Frame of a bench unit with a motor-driven sample drawer; its sides show between two shells. Datum: middle of the rear end, underside; x forward, y left, z up.

- Shells: M4 pillars at x 50 and 230, y ±100; floor underside z 8, sides y ±118.5.
- End panels: inner faces x 4 and 275; M3 at y ±108, z 28 and 78.
- Drive blocks: M4 at x 49, y ±70 and ±85; x 217 and 260, y ±82. The motor pulls with 95 N, 54 mm above the floor.
- M3 posts: x 63 and 123, y ±51; x 198, y ±82.
- M4 earth studs: (90, ±104), (36, 104). Saddles, 4.8 mm holes: (30, −54), (76, −63).
- Spill spout: x 249, y 0; with the drawer open it stands 16.4 mm further forward, at x 265.4.
- Open drawer: deck underside z 47, side walls' inside y ±68. No 12 mm test finger may pass below the deck.

1,000 a year; ethanol wipes.

Everything in the unit is placed from this part, so floor and side walls are one piece. The motor's 95 N then runs from one drive block to the other through a single sheet.

It is laser-cut and bent from 2 mm aluminium 5052-H32, which needs no tool of its own at 1,000 a year and gives every earth stud a conducting frame. All bends have the same 2 mm inside radius, for one punch. Powder coat protects the visible sides; the earth points are masked.

Each wall ends in inward flanges, 17 mm wide, for the panels. 

At the front the floor turns up to z 38, over a width of 134 mm. That leaves 9 mm under the open drawer's deck, too little for the test finger, and about 1 mm beside each drawer wall. A small relief at each end keeps this bend from tearing. An 8 mm wide slot lies under the spout, with the drawer shut or open. It starts at x 243, runs forward through the bend and ends at z 16 in the upturned floor. A 20 mm slot, ending at x 263, would stop 2.4 mm short of the open drawer's spout, and late drops would fall on the floor. A slot that ended just past the spout, at x 267, would lie 2.5 mm from the bend and be pulled out of shape; this sheet wants about 6 mm. Cut right through the bend, the slot leaves no narrow strip there to be pulled. At 8 mm wide it still keeps out the test finger. The slot in the shell below ends at x 263; the shell's designer is asked to lengthen it 8 mm forward, to x 271, so that late drops fall clear of the shell too.

The part in FreeCAD (millimetres):

```python
"""X chassis."""

import FreeCAD as App
import Part
from FreeCAD import Vector

FOOT_H = 3
X_Z = FOOT_H
PILLAR_Y = 100
REAR_BOSS = 50
FRONT_BOSS = 230
SHEET = 2
BEND_R = 2
BEND = SHEET + BEND_R
CHASSIS_Y, CHASSIS_Z, CHASSIS_TOP = 118.5, 8, 89
FLOOR = CHASSIS_Z + SHEET
REAR_X, FRONT_X = 2, 275
FLANGE_W, FLANGE_Z, FLANGE_Y = 17, 18, 108  # inward flanges and their screws
PANEL_SCREWS = [(y, z) for y in (-FLANGE_Y, FLANGE_Y) for z in (28, 78)]
M3_CLEAR = 3.4
M4_CLEAR = 4.5
M3_CLINCH = 4.2
LINK_EARTH = (90, -104)
PANEL_EARTH = (36, 104)
OUTLET_EARTH = (LINK_EARTH[0], -LINK_EARTH[1])
SADDLE_HOLE = 4.8
X_SADDLES = [(30, -54), (76, -63)]
STROKE = 110
ROD_Y = 82
MOTOR_X = 43
BLOCK_T = 12
MOTOR_FEET = (-85, -70, 70, 85)
BUSH_FLANGE = 1
CARRIAGE_X = MOTOR_X + BLOCK_T + BUSH_FLANGE
CARRIAGE_L = 40
RAMP_X = CARRIAGE_X + CARRIAGE_L + BUSH_FLANGE + STROKE
RAMP_FEET = (10, 53)
PUSH_X = 246
GUARD_X, GUARD_Y, GUARD_Z = 273.5, 67, 41  # a flange of the chassis shuts the way under the open drawer
DRAIN, DRAIN_AT, DRAIN_TOP = (36, 8), (PUSH_X + 15, 0), 16  # under the spout, shut or open; runs out through the guard's bend, and up to this height in the guard
ANCHOR_X = 198
MODULE_SCREWS = [(x, y) for x in (63, 123) for y in (-51, 51)]


def both(*xs, y=PILLAR_Y):
    return [(x, side * y) for x in xs for side in (-1, 1)]


def outline(*corners):
    """A face from square corners (x, y) or (x, y, radius)."""
    points = [Vector(corner[0], corner[1], 0) for corner in corners]
    bends = []
    for i, corner in enumerate(corners):
        point = points[i]
        radius = corner[2] if len(corner) == 3 else 0
        back = (points[i - 1] - point).normalize() * radius
        ahead = (points[(i + 1) % len(points)] - point).normalize() * radius
        middle = point + (back + ahead) * (1 - 0.5 ** 0.5)
        bends.append((point + back, middle, point + ahead, radius))
    edges = []
    for i, (start, middle, end, radius) in enumerate(bends):
        edges.append(Part.LineSegment(bends[i - 1][2], start).toShape())
        if radius:
            edges.append(Part.Arc(start, middle, end).toShape())
    return Part.Face(Part.Wire(edges))


def holes(d, places):
    return [Part.makeCylinder(d / 2, FLOOR + 1, Vector(x, y, 0)) for x, y in places]


def drain():
    x, y = DRAIN_AT
    r = DRAIN[1] / 2
    half = DRAIN[0] / 2 - r
    a, b = Vector(x - half, y - r, 0), Vector(x + half, y - r, 0)
    c, d = Vector(x + half, y + r, 0), Vector(x - half, y + r, 0)
    slot = Part.Wire([
        Part.LineSegment(a, b).toShape(),
        Part.Arc(b, Vector(x + half + r, y, 0), c).toShape(),
        Part.LineSegment(c, d).toShape(),
        Part.Arc(d, Vector(x - half - r, y, 0), a).toShape(),
    ])
    return Part.Face(slot).extrude(Vector(0, 0, DRAIN_TOP))


CHASSIS_REAR, CHASSIS_FRONT = REAR_X + SHEET + BEND, FRONT_X - BEND


def channel():
    """Floor and both walls of a chassis."""
    y = CHASSIS_Y - SHEET
    section = outline(
        (-CHASSIS_Y, CHASSIS_TOP),
        (-CHASSIS_Y, CHASSIS_Z, BEND),
        (CHASSIS_Y, CHASSIS_Z, BEND),
        (CHASSIS_Y, CHASSIS_TOP),
        (y, CHASSIS_TOP),
        (y, FLOOR, BEND_R),
        (-y, FLOOR, BEND_R),
        (-y, CHASSIS_TOP),
    )
    section = section.rotated(Vector(0, 0, 0), Vector(1, 1, 1), 120)  # x, y to y, z
    section.translate(Vector(CHASSIS_REAR, 0, 0))
    return section.extrude(Vector(CHASSIS_FRONT - CHASSIS_REAR, 0, 0))


def flanges(face, out, d, places):
    """A flange bent inward from each wall; its outside lies at x = face and looks along out (1 or -1)."""
    root, inside = face - out * (BEND + 1), face - out * SHEET
    section = outline(
        (root, CHASSIS_Y),
        (face, CHASSIS_Y, BEND),
        (face, CHASSIS_Y - FLANGE_W),
        (inside, CHASSIS_Y - FLANGE_W),
        (inside, CHASSIS_Y - SHEET, BEND_R),
        (root, CHASSIS_Y - SHEET),
    )
    section.translate(Vector(0, 0, FLANGE_Z))
    flange = section.extrude(Vector(0, 0, CHASSIS_TOP - FLANGE_Z))
    pair = flange.fuse(flange.mirror(Vector(0, 0, 0), Vector(0, 1, 0)))
    return pair.cut([
        Part.makeCylinder(d / 2, 2 * BEND, Vector(face - BEND, y, z), Vector(1, 0, 0)) for y, z in places
    ])


BLOCK_SCREWS = [(MOTOR_X + BLOCK_T / 2, y) for y in MOTOR_FEET] + both(*[RAMP_X + x for x in RAMP_FEET], y=ROD_Y)

chassis = channel()
chassis = chassis.cut(
    holes(M4_CLEAR, both(REAR_BOSS, FRONT_BOSS) + BLOCK_SCREWS)
    + holes(M3_CLINCH, MODULE_SCREWS + both(ANCHOR_X, y=ROD_Y))
    + holes(4, [LINK_EARTH, PANEL_EARTH, OUTLET_EARTH])
    + holes(SADDLE_HOLE, X_SADDLES)
)

# room for the guard's bend, with a relief at each end
root = GUARD_X - BEND
room = [Part.makeBox(BEND, 2 * GUARD_Y, FLOOR + 1, Vector(root, -GUARD_Y, 0))]
for x, y in both(root, y=GUARD_Y + SHEET / 2):
    room.append(Part.makeBox(2 * SHEET, SHEET, FLOOR + 1, Vector(x - SHEET, y - SHEET / 2, 0)))
chassis = chassis.cut(room)

guard = outline(
    (root - 1, CHASSIS_Z),
    (GUARD_X, CHASSIS_Z, BEND),
    (GUARD_X, GUARD_Z - X_Z),
    (GUARD_X - SHEET, GUARD_Z - X_Z),
    (GUARD_X - SHEET, FLOOR, BEND_R),
    (root - 1, FLOOR),
)
guard = guard.rotated(Vector(0, 0, 0), Vector(1, 0, 0), 90)
guard.translate(Vector(0, -GUARD_Y, 0))
guard = guard.extrude(Vector(0, 2 * GUARD_Y, 0))

chassis = chassis.fuse([
    guard,
    flanges(REAR_X + SHEET, -1, M3_CLINCH, PANEL_SCREWS),
    flanges(FRONT_X, 1, M3_CLEAR, PANEL_SCREWS),
])

chassis = chassis.cut(drain())  # through floor and guard together

result = chassis.removeSplitter()
Part.show(result)
```
